Fingers must be kept out of a slow gear pair on a lifting head; this part closes the open front of its guard. Coordinates (y, z) in mm from the main gear's axis.

- Guard rim: a 2 mm ring, 346 mm outside, centred on (-35, 0). The part lies on its front edge.
- Pinion: 80 mm over its teeth, centred on (-158, 0).
- A hub disc of 260 mm turns about (0, 0) in the same plane as the part.
- Four posts with M5 threads: (-49, ±158) and (-173, ±80).
- A square tube sweeps past 7 mm in front of the rim. Screw heads, 2.75 mm high, must clear it too.
- Removable for greasing. Outdoors.
- Yearly need: 100.

Only a thin plate fits. With 2 mm sheet and a 2.75 mm screw head, 2.25 mm remains in front of the sweeping tube; a 5 mm plate would foul it. There is no load but a hand, so laser-cut DC01 with zinc plating is enough and needs no folding.

The outer edge follows the guard's 346 mm rim. A 266 mm opening round the hub leaves a 3 mm gap, too narrow for a finger. As the two circles are 35 mm apart, the part becomes a crescent that is widest, about 75 mm, over the pinion.

On the far side the crescent would shrink to a 5 mm strip that bends easily. It is cut off at y = 0, where its mouth is the full 266 mm wide. The tube bars the way forward, but once it is turned clear of the screws and all four are out, the cover slides off sideways past the 260 mm hub disc, toward -y. With the cut at y = 120, the mouth would be only 115 mm wide and the cover couldn't come off for greasing. Splitting that longer crescent along z = 0 would free it, but leave each half an arm some 200 mm long beyond its last screw, and about 10 N at the tip would bend it 5 mm, into the tube's path. Four 5.5 mm holes match the posts, which all lie on the cover's side of the cut.

Beyond the cut, the hub disc leaves 6 to 37 mm open inside the rim. Even past y = 120 it is 6 to 10 mm, enough for a fingertip to reach the turning teeth. The guard's designer is therefore asked for a fixed 2 mm plate, welded to the rim's front edge, from y = 1 to the far side. Its edges follow the same 346 mm and 266 mm circles, so it is 36 mm wide at its two ends and 5 mm in the middle. It leaves 3 mm at the hub disc and 1 mm at the cover. The head mustn't run without it.

The model, in build123d:

```python
"""Gear cover."""

import math
from build123d import *

COVER_T = 2
DISC_X, DISC_T, DISC_R, DISC_Y, GUARD_R, GUARD_W = 140, 15, 175, -35, 171, 55
HUB_R = 130
CUT = Mode.SUBTRACT


def cross(x):
    """Sketch plane in y and z; extrudes toward +x."""
    return Plane.YZ.offset(x)


def polar(r, angle, centre=(0, 0)):
    return (centre[0] + r * math.cos(math.radians(angle)), centre[1] + r * math.sin(math.radians(angle)))


def outline(*corners):
    """A polygon; a third number rounds that corner."""
    if sum(a[0] * b[1] - a[1] * b[0] for a, b in zip(corners, corners[1:] + corners[:1])) < 0:
        corners = corners[::-1]
    with BuildSketch() as s:
        Polygon(*[c[:2] for c in corners], align=None)
        for u, v, r in (c for c in corners if len(c) > 2 and c[2]):
            fillet(s.vertices().sort_by_distance((u, v, 0))[0], r)
    return s.sketch


def oblong(u0, u1, v0, v1, r=0):
    return outline((u0, v0, r), (u1, v0, r), (u1, v1, r), (u0, v1, r))


def disc(d, *centres):
    with BuildSketch() as s:
        with Locations(*(centres or [(0, 0)])):
            Circle(d / 2)
    return s.sketch


def window(plane, sketch, depth=3000):
    """Cuts the sketch to that depth on both sides of its plane."""
    extrude(plane * sketch, depth, both=True, mode=CUT)


def holes(plane, d, centres, depth=3000):
    window(plane, disc(d, *centres), depth)


DISC_FACE = DISC_X + DISC_T
GUARD_POSTS = [polar(GUARD_R - 12, angle, (DISC_Y, 0)) for angle in (95, 150, 210, 265)]

with BuildPart() as p:  # a crescent over the pinion, round the hub
    extrude(cross(DISC_FACE + GUARD_W) * disc(2 * (GUARD_R + COVER_T), (DISC_Y, 0)), COVER_T)
    holes(cross(0), 2 * HUB_R + 6, [(0, 0)])
    window(cross(0), oblong(0, DISC_R, -DISC_R, DISC_R))  # the mouth is as wide as the opening, so that the cover slides off past the hub
    holes(cross(0), 5.5, GUARD_POSTS)

result = p.part
```
